- Upper shell of a laboratory balance, and deck of its glass weighing chamber.
- In mm: x right and y rearward from the feet's centre, z up from the bench.
- Deck at z 85. Posts, 9 across, stand at x ±78.5, y -46 and 116. Between each pair stands a 147 x 3 pane, its foot at z 82.5.
- Side doors, 3 thick, slide rearward at x ±85 from y -51. Under each, from y -32, a 0.5 PTFE strip lies flush in the deck.
- A loose steel floor, 0.5 thick, lies on the deck; its rim rises 1.2 more round the peg's hole. A 0.2 spring contact under the left front post earths it.
- A 7 mm weighing peg at x 0, y 35 must stay untouched, with spills kept out. Its hub, at z 88, can sink 1.
- The base's towers meet it at (±84, -100, 44) and (±29, 144, 54).
- The control panel slopes 24.5°. It has a 103 x 35 display and four keys under one 0.2 film, on a board 8.8 behind its face.
- Rear sockets at x -61, 52.5 and 69; 10.8 level vial at x 64, y -105.
- Wiped with 70% ethanol.
- 20,000 a year.

Deck, panel and cover in one piece need a complex shape, and 20,000 a year pay for the tool, so I mould it in ABS. How that stands years of ethanol is to be tested. The wall is 2.5 mm with 1.5° of draft.

The pane grooves are 2.5 mm deep and would cut right through the deck, so ribs below leave 2 mm under them. Under the posts the deck is 4.5 mm thick.

A collar round the 10 mm peg hole keeps spills out. It is 1.7 mm high: with the hub 3 mm above the deck and sinking 1 mm, 0.3 mm is left. Each door closes against a 2 mm butt and runs inside 3 mm clips.

The film lies in a recess of its own thickness, so its edge does not catch a cloth. The board's bosses stand square to the sloping panel. A core drawn straight down cannot form their screw holes, so these are drilled after moulding.

CAD program (FreeCAD, mm):

```python
"""Housing."""

import FreeCAD as App
import Part
from FreeCAD import Vector
import math

SIDES = (-1, 1)
WALL, DRAFT, SKIRT_Z = 2.5, 1.5, 21.5
SHUT_OFF = 3  # the lean of a notch's flanks, along which the halves of a tool shut on each other
FRONT_Y, REAR_Y = -158, 151
PLAN = [(61, -152, 0, FRONT_Y), (64.5, -156.5), (104.5, -141.5, 87, -153.5), (100.5, 140, 96, 45), (80, REAR_Y), (44, REAR_Y), (42, 154), (-42, 154, 0, 159)]
SEAM = [(-143, SKIRT_Z), (-93, 31), (-40, 38.5), (40, 46.5), (80, 47), (110, 43), (140, 34)]  # y, z of the arched lower edge
SHOULDER_X = 70
SHOULDER = [(-164, 35.5, 105, 34), (-142, 41, 104, 37.5), (-108, 58, 101, 52), (-72, 72, 98, 62.5), (-40, 78.5, 96, 69), (0, 80.5, 95, 73.5),
            (40, 81, 94.5, 76), (80, 80, 95, 76), (120, 75.5, 97, 72), (164, 65, 102, 62)]  # y, crown z, crease x, crease z
DECK_Z, LIP_H = 85, 1
DECK = [(88.5, -53.5), (88.5, 142.5), (77.5, 147.5), (62, 136)]
CLIP_YS, CLIP_L, CLIP_H = (-44.5, 92), 9, 3
LEAD_IN, BUTT_H, POST_PAD = (0.8, 3), 2, 15  # the front clips' lead-in, the doors' butts, the pads under the posts
PEG_HOLE, COLLAR_D, SPIGOT_D = 10, 13, 16  # the collar keeps spills from the peg's hole, the spigot under it closes the way to the boards
FRONT_TOWER, REAR_TOWER, TOWER_BORE = (84, -100, 44), (29, 144, 54), 15.5  # x, y, z where base and housing meet
TOWERS = [(s * x, y, z) for x, y, z in (FRONT_TOWER, REAR_TOWER) for s in SIDES]
TILT = 24.5
PANEL = App.Placement(Vector(0, -105, 62.5), App.Rotation(Vector(1, 0, 0), TILT))
PANEL_EDGE = [(-164, 87), (-136, 85.5), (-108, 82.5), (-80, 76), (-48, 64.5)]  # y, half width
PANEL_BEVEL, PANEL_FLAT, PANEL_TOP_Z = 0.75, 34, 81.5
FILM, FILM_T = [(83, -38.5, 0, -52.5), (73, 27.5, 79.5, -5), (-73, 27.5, 0, 33)], 0.2
WINDOW = (110, 42)
WINDOW_T = 0.5
LCD_W = 103
LCD_H = 35
KEY_V = -35
KEY_PITCH = 25
KEY_XS = [(k - 1.5) * KEY_PITCH for k in range(4)]
OPENINGS = [(0, 0, LCD_W + 2, LCD_H + 2), *[(x, KEY_V, 22, 14) for x in KEY_XS]]  # middle, width and height; the film seals them all
LEVEL_X = 64
LEVEL_D = 11
LEVEL_Z = 51
DISPLAY_N = -8.8
DISPLAY_SCREWS = [(-44, 24), (44, 24), (-25, -26), (25, -26)]
DISPLAY_PILOT = (1.75, 6.9)
POST_X = 78.5
POST_YS = (-46, 116)
POST_D = 9
POSTS = [(s * POST_X, y) for y in POST_YS for s in SIDES]
PAN_Y = sum(POST_YS) / 2
FLOOR_T = 0.5
POST_HOLE = 4.3
POST_WASHER = (4.3, 12, 1)
CONTACT_D = 8
CONTACT_W = 5
CONTACT_L = 20
CONTACT_T = 0.2
GLASS, PLAY = 3, 0.25
PANE_W, PANE_Z = 147, DECK_Z - 2.5
UNDER_DECK = PANE_Z - 2
DOOR_X = 85
DOOR_Y = -51
TRACK_XS = (DOOR_X - GLASS / 2 - PLAY, DOOR_X + GLASS / 2 + PLAY)
GLIDE_T = 0.5
GLIDE_Y = -32
JACK_X = 69
USB_X = 52.5
DSUB_X = -61
NOTCHES, NOTCH_Z = [(JACK_X, 11.5), (USB_X, 14), (DSUB_X, 33)], 39


def param(edge, at):
    """The parameter at a fraction of an edge."""
    return edge.FirstParameter + at * (edge.LastParameter - edge.FirstParameter)


def plan(half, inset=0):
    """A face that is symmetric about x = 0, moved in by inset. An arc in the first entry spans the front, one that ends left of the middle the rear."""
    right = [p for p in half if p[0] > 0]
    ring = right + [(-right[-1][0], right[-1][1], *(half[-1][2:] if half[-1][0] < 0 else ()))]
    ring += [(-a[0], a[1], *((-b[2], b[3]) if len(b) > 2 else ())) for a, b in zip(right[-2::-1], right[::-1])]

    def edges(corners, mids):
        return [(Part.LineSegment(corners[k - 1], c) if m is None else Part.Arc(corners[k - 1], m, c)).toShape()
                for k, (c, m) in enumerate(zip(corners, mids))]

    def inward(edge, at):
        return Vector(0, 0, 1).cross(edge.tangentAt(param(edge, at)))

    drawn = edges([Vector(*p[:2]) for p in ring], [Vector(*p[2:]) if p[2:] else None for p in ring])
    mitres = [(inward(a, 1), inward(b, 0)) for a, b in zip(drawn, drawn[1:] + drawn[:1])]
    corners = [Vector(*p[:2]) + (m + n) * (inset / (1 + m.dot(n))) for p, (m, n) in zip(ring, mitres)]
    mids = [e.valueAt(param(e, 0.5)) + inward(e, 0.5) * inset if p[2:] else None for p, e in zip(ring, drawn)]
    return Part.Face(Part.Wire(edges(corners, mids)))


def prism(half, z0, z1, inset, draft):
    """A plan raised from z0 to z1; it narrows upward by the draft angle."""
    wires = [plan(half, inset + (z - z0) * math.tan(math.radians(draft))).OuterWire.translated(Vector(0, 0, z)) for z in (z0, z1)]
    return Part.makeLoft(wires, True, True)


def rib(x0, x1, y0, y1, z0, z1, draft=1):
    """A block of that size at z0, which narrows toward z1."""
    w, l, h = abs(x1 - x0) / 2, abs(y1 - y0) / 2, abs(z1 - z0)
    t = h * math.tan(math.radians(draft))
    block = Part.makeWedge(-w, 0, -l, t - l, t - w, w, h, l, l - t, w - t)
    block.Placement = App.Placement(Vector((x0 + x1) / 2, (y0 + y1) / 2, z0), App.Rotation(Vector(1, 0, 0), 90 if z1 > z0 else -90))
    return block


def boss(x, y, z0, z1, d, draft=1):
    """A round boss or core pin, d across at z0, which narrows toward z1."""
    h = abs(z1 - z0)
    return Part.makeCone(d / 2, d / 2 - h * math.tan(math.radians(draft)), h, Vector(x, y, z0), Vector(0, 0, z1 - z0))


def drilled(at, along, d, depth):
    return Part.makeCylinder(d / 2, depth, at, along).fuse(Part.makeCone(d / 2, 0, 0.3 * d, at + along * depth, along))


def crossing(shape, a, b):
    """The edges of a shape along which the skins of a and b cross."""
    skins = (a.Shells[0], b.Shells[0])
    return [e for e in shape.Edges
            if all(Part.Vertex(e.valueAt(param(e, 0.5))).distToShape(skin)[0] < 0.01 for skin in skins)]


def below_seam():
    """All that lies under the arched seam of housing and base."""
    points = [Vector(-160, y, z) for y, z in SEAM]
    arch = Part.BSplineCurve()
    arch.interpolate(points)
    a, b = points[0], points[-1]
    rest = Part.makePolygon([b, Vector(-160, 220, b.z), Vector(-160, 220, -40), Vector(-160, -220, -40), Vector(-160, -220, a.z), a])
    return Part.Face(Part.Wire([arch.toShape()] + rest.Edges)).extrude(Vector(320, 0, 0))


def bezier(*poles):
    curve = Part.BezierCurve()
    curve.setPoles(list(poles))
    return curve.toShape()


def housing_body(wall=0):
    """The housing as a solid; with a wall, the room inside it."""
    drop, slope = wall / math.cos(math.radians(TILT)), math.tan(math.radians(TILT))
    sections = []
    for y, x in PANEL_EDGE:
        z = min(PANEL.Base.z + (y - PANEL.Base.y) * slope, PANEL_TOP_Z + 1) - drop
        corners = [Vector(s * (x + out), y, z - out * PANEL_BEVEL) for s, out in ((-1, 13), (1, 13), (1, -4), (-1, -4))]
        sections.append(Part.makePolygon(corners + corners[:1]))
    panel = Part.makeLoft(sections, True, False, False, 8)

    low, high = [PANEL.multVec(Vector(-110, v, -wall)) for v in (-70, PANEL_FLAT)]
    top = Vector(-110, -50, PANEL_TOP_Z - wall)
    tangent, chord = (high - low).normalize(), (top - high).normalize()
    middle = high + (tangent + chord) * ((top - high).Length / (2 * (1 + tangent.dot(chord))))
    roll = Part.Arc(high, middle, top).toShape()
    rest = Part.makePolygon([top, Vector(-110, -50, 10), Vector(-110, low.y, 10), low, high])
    panel = panel.common(Part.Face(Part.Wire([roll] + rest.Edges)).extrude(Vector(220, 0, 0)))
    panel = panel.common(prism([(110, -137.8, 0, FRONT_Y - 0.5), (110, 0)], SKIRT_Z, DECK_Z, wall, DRAFT))

    sections = []
    for y, crown, x, z in SHOULDER:
        run = 110 - SHOULDER_X
        edge = crown - drop - (crown - z) * (run / (x - SHOULDER_X)) ** 2
        left, right = [[Vector(s * SHOULDER_X, y, crown - drop), Vector(s * (SHOULDER_X + run / 2), y, crown - drop), Vector(s * 110, y, edge)]
                       for s in SIDES]
        sections.append(Part.Wire([
            Part.LineSegment(left[0], right[0]).toShape(),
            bezier(*right),
            *Part.makePolygon([right[2], Vector(110, y, 0), Vector(-110, y, 0), left[2]]).Edges,
            bezier(*left[::-1]),
        ]))
    shoulders = Part.makeLoft(sections, True, False, False, 8).fuse(panel)
    deck = prism(DECK, DECK_Z - 25, DECK_Z - wall, wall - 25 * math.tan(math.radians(DRAFT)), DRAFT)
    body = shoulders.fuse(deck)
    # inside corners have a radius of half the wall: at the deck's foot, under the deck, and under the shoulders
    if wall == 0:
        body = body.makeFillet(WALL / 2, crossing(body, shoulders, deck))
    sides = prism(PLAN, SKIRT_Z - 5, DECK_Z + 5, wall - 5 * math.tan(math.radians(DRAFT)), DRAFT)
    trimmed = body.common(sides)
    if wall == WALL:
        ceiling = max(trimmed.Faces, key=lambda f: f.CenterOfMass.z)
        rim = [e for e in crossing(trimmed, body, sides) if e.Length > 3 * WALL]
        trimmed = trimmed.makeFillet(WALL / 2, rim + ceiling.Edges)
    return trimmed


def housing_notches():
    return [rib(x - w / 2, x + w / 2, REAR_Y - 5, REAR_Y + 40, 30, NOTCH_Z, SHUT_OFF) for x, w in NOTCHES]


def housing_wells():
    """The level's well and the grooves of the fixed panes."""
    return [boss(LEVEL_X, PANEL.Base.y, LEVEL_Z + 20, LEVEL_Z, LEVEL_D + 0.9),
            *[rib(-PANE_W / 2 - PLAY, PANE_W / 2 + PLAY, y - GLASS / 2 - PLAY, y + GLASS / 2 + PLAY, DECK_Z + 2, PANE_Z, 0.6) for y in POST_YS]]


def display_boss():
    """Square to the panel, and filled out behind so that the core draws straight down."""
    height = 0.5 - WALL - DISPLAY_N
    run = height * math.tan(math.radians(TILT + DRAFT))
    slots = []
    for z, length, width in ((0, 0.1, 4.4), (height, run, 4.45)):
        r = width / 2
        a, b, c, d = Vector(-r, 0, z), Vector(r, 0, z), Vector(r, length, z), Vector(-r, length, z)
        slots.append(Part.Wire([
            Part.Arc(a, Vector(0, -r, z), b).toShape(),
            Part.LineSegment(b, c).toShape(),
            Part.Arc(c, Vector(0, length + r, z), d).toShape(),
            Part.LineSegment(d, a).toShape(),
        ]))
    return Part.makeLoft(slots, True, True)


RIM_H = 1.2


def housing_moulding():
    inside = [boss(LEVEL_X, PANEL.Base.y, LEVEL_Z + 20, LEVEL_Z - 2, LEVEL_D + 5)]
    inside += [rib(-PANE_W / 2 - 1, PANE_W / 2 + 1, y - 4, y + 4, DECK_Z - 1, UNDER_DECK) for y in POST_YS]
    inside += [boss(x, y, DECK_Z - 1, UNDER_DECK, POST_PAD) for x, y in POSTS]
    inside.append(boss(0, PAN_Y, DECK_Z - 1, UNDER_DECK, SPIGOT_D))
    inside += [boss(x, y, z + 20, z, 7.6, 0.5) for x, y, z in TOWERS]
    inside = inside[0].multiFuse(inside[1:]).removeSplitter().common(housing_body(WALL / 2))

    housing = housing_body().cut(housing_body(WALL)).cut(below_seam())
    # room for the front posts' washers, closed above by the pads
    housing = housing.cut([boss(x, y, UNDER_DECK - 12, UNDER_DECK + 1, POST_WASHER[1] + 0.8) for x, y in POSTS[:2]])
    housing = housing.fuse(inside.Solids)

    # front lip with a butt for each side door, and the clips outside their tracks
    x, y = DECK[0]
    lip = rib(-x + 0.1, x - 0.1, y + 0.1, DOOR_Y, DECK_Z, DECK_Z + LIP_H, 0)
    butts = [rib(s * (DOOR_X - GLASS / 2), s * (x - 0.1), y + 0.1, DOOR_Y, DECK_Z, DECK_Z + BUTT_H, 0) for s in SIDES]
    added = [lip.multiFuse(butts).removeSplitter()]
    removed = []
    track, end = TRACK_XS[1], CLIP_YS[0] + CLIP_L / 2
    for s in SIDES:
        for clip in CLIP_YS:
            added.append(rib(s * track, s * (x - 0.1), clip - CLIP_L / 2 + 0.5, clip + CLIP_L / 2, DECK_Z, DECK_Z + CLIP_H))
        corners = [Vector(s * track, end - LEAD_IN[1], DECK_Z), Vector(s * (track + LEAD_IN[0]), end, DECK_Z), Vector(s * track, end, DECK_Z)]
        removed.append(Part.Face(Part.makePolygon(corners + corners[:1])).extrude(Vector(0, 0, CLIP_H)))
        removed.append(rib(s * TRACK_XS[0], s * track, GLIDE_Y - PLAY, REAR_Y, DECK_Z, DECK_Z - GLIDE_T, 0))
    removed += housing_wells()
    added.append(boss(0, PAN_Y, DECK_Z, DECK_Z + FLOOR_T + RIM_H, COLLAR_D))
    removed.append(Part.makeCylinder(PEG_HOLE / 2, 12, Vector(0, PAN_Y, DECK_Z - 6)))
    removed += [Part.makeCylinder(POST_HOLE / 2, 6, Vector(x, y, DECK_Z), Vector(0, 0, -1)) for x, y in POSTS]

    # seat of the floor's contact, and room under its leaf
    x, y = POSTS[0]
    seat = boss(x, y, DECK_Z, DECK_Z - CONTACT_T, CONTACT_D + 2 * PLAY)
    leaf = [rib(x - CONTACT_W / 2 - PLAY, x + CONTACT_W / 2 + PLAY, y + start, y + CONTACT_L + 1, DECK_Z, DECK_Z - depth, 0)
            for start, depth in ((0, CONTACT_T), (POST_D / 2, 3 * CONTACT_T))]
    removed.append(seat.multiFuse(leaf).removeSplitter())
    removed += [boss(x, y, z, z + TOWER_BORE, 2.9, 0.5) for x, y, z in TOWERS]
    housing = housing.fuse(added).cut(removed)

    # recesses for film and window, openings for display and keys, bosses for their board
    film = plan(FILM, -0.2).translated(Vector(0, 0, -FILM_T)).extrude(Vector(0, 0, 1))
    w, h = WINDOW[0] + 0.8, WINDOW[1] + 0.8
    window = Part.makePlane(w, h, Vector(-w / 2, -h / 2, -FILM_T - WINDOW_T))
    openings = [rib(u - w / 2, u + w / 2, v - h / 2, v + h / 2, -WALL - 1, 1, 0) for u, v, w, h in OPENINGS]
    recesses = [r.transformed(PANEL.toMatrix()) for r in [film] + openings]
    recesses.append(window.transformed(PANEL.toMatrix()).extrude(Vector(0, 0, 2)))
    housing = housing.cut(recesses)
    housing = housing.fuse([display_boss().transformed((PANEL * App.Placement(Vector(u, v, DISPLAY_N), App.Rotation())).toMatrix())
                            for u, v in DISPLAY_SCREWS])
    return housing.cut(housing_notches())


normal = PANEL.Rotation.multVec(Vector(0, 0, 1))
pilots = [drilled(PANEL.multVec(Vector(u, v, DISPLAY_N)), normal, *DISPLAY_PILOT) for u, v in DISPLAY_SCREWS]

result = housing_moulding().cut(pilots)
Part.show(result)
```
